Grippers are bolted to this part, which turns under a palletizing robot's wrist. The tool side takes its holes and inner centring from ISO 9409-1: six M16 threads on a 200 mm circle, a 12 mm pin hole on the same circle and a centring recess of Ø125 mm. Heights count from the output face of the reducer behind it, which has twelve M10 threads and a 10 mm dowel on a 156 mm circle. The reducer's fixed case begins at Ø230 mm, level with that face, and its rim, Ø236 mm inside, stands 16 mm forward. A cable tube with a bore of Ø60 mm ends here in a collar of Ø86 x 6 mm, keyed by a 4 mm dowel at a radius of 39 mm; a 50 mm hose passes through. The load is 700 kg hanging and 4.6 kN m of torque. Build rate: 150 a year.

All its main faces are round and share one axis, so it is turned from C45 and then drilled. At 25 mm thick it stands 9 mm proud of the reducer's rim, so a gripper's plate clears it, and the M16 threads run right through. Behind them lie the edge of the reducer's output, Ø196 mm, and 2 mm deeper its rubber seal. A gripper's screw that reaches in more than 25 mm jams on that edge before it clamps the gripper, or cuts the seal. So the tool side is stamped "screws and pin 24 mm deep at most", which keeps them 1 mm off the edge. The stamp's burr is stoned off, so that the gripper seats flat. The outside of Ø232 mm leaves 2 mm to the rim, and beyond Ø220 mm the back is relieved by 2 mm so that it doesn't rub on the fixed case.

Friction carries the torque: twelve M10 screws at 40 kN each give 12 x 40 x 0.15 x 0.078 = 5.6 kN m against 4.6. The dowel only sets the angle. The screw heads lie 1 mm deep in counterbores, under the tool.

A recess in the back shuts in the tube's collar, so the tube needs no screws. The 60 mm bore continues the tube's.

The model, in CadQuery:

```python
"""Tool flange."""

import cadquery as cq

CLEAR = {4: 4.5, 5: 5.5, 6: 6.6, 8: 9, 10: 11, 12: 13.5, 16: 17.5, 20: 22, 24: 26}
FLANGE_Y = -275
OUTPUT_6 = -250
DOWEL_6 = (78, 0)
TUBE_COLLAR = 6
TOOL_T = OUTPUT_6 - FLANGE_Y
TOOL_RELIEF = (110, 2)  # its back stands clear of the reducer's case from this radius on
TOOL_FLANGE = [
    (30, TOOL_T - 7), (31, TOOL_T - 6),
    (62.5, TOOL_T - 6),
    (62.5, TOOL_T - 1), (63.5, TOOL_T),
    (115, TOOL_T), (116, TOOL_T - 1),
    (116, TOOL_RELIEF[1] + 1), (115, TOOL_RELIEF[1]),
    TOOL_RELIEF,
    (TOOL_RELIEF[0], 0.5), (TOOL_RELIEF[0] - 0.5, 0),
    (43.52, 0), (43.02, 0.5),
    (43.02, TUBE_COLLAR),
    (31, TUBE_COLLAR), (30, TUBE_COLLAR + 1),
]  # ISO 9409-1-200
TUBE_DOWEL = (39, 0)

# A half section (radius, z) revolved about z
flange = cq.Workplane("XZ").polyline(TOOL_FLANGE).close().revolve(360, (0, 0, 0), (0, 1, 0))

# tube dowel
flange = (
    flange.copyWorkplane(cq.Workplane("XY", origin=(0, 0, TUBE_COLLAR)))
    .pushPoints([TUBE_DOWEL])
    .circle(4 / 2)
    .cutBlind(8)
)

result = (
    flange.copyWorkplane(cq.Workplane("XY", origin=(0, 0, TOOL_T)))
    # carrier screws and counterbores
    .polarArray(78, 15, 360, 12)
    .cboreHole(CLEAR[10], 18, 11)
    # tool threads
    .polarArray(100, 30, 360, 6)
    .hole(16)  # stamped on the tool side, which is not drawn: "screws and pin 24 mm deep at most"
    # tool dowel
    .pushPoints([(100, 0)])
    .hole(12)
    # carrier dowel
    .pushPoints([DOWEL_6])
    .hole(10)
)
```
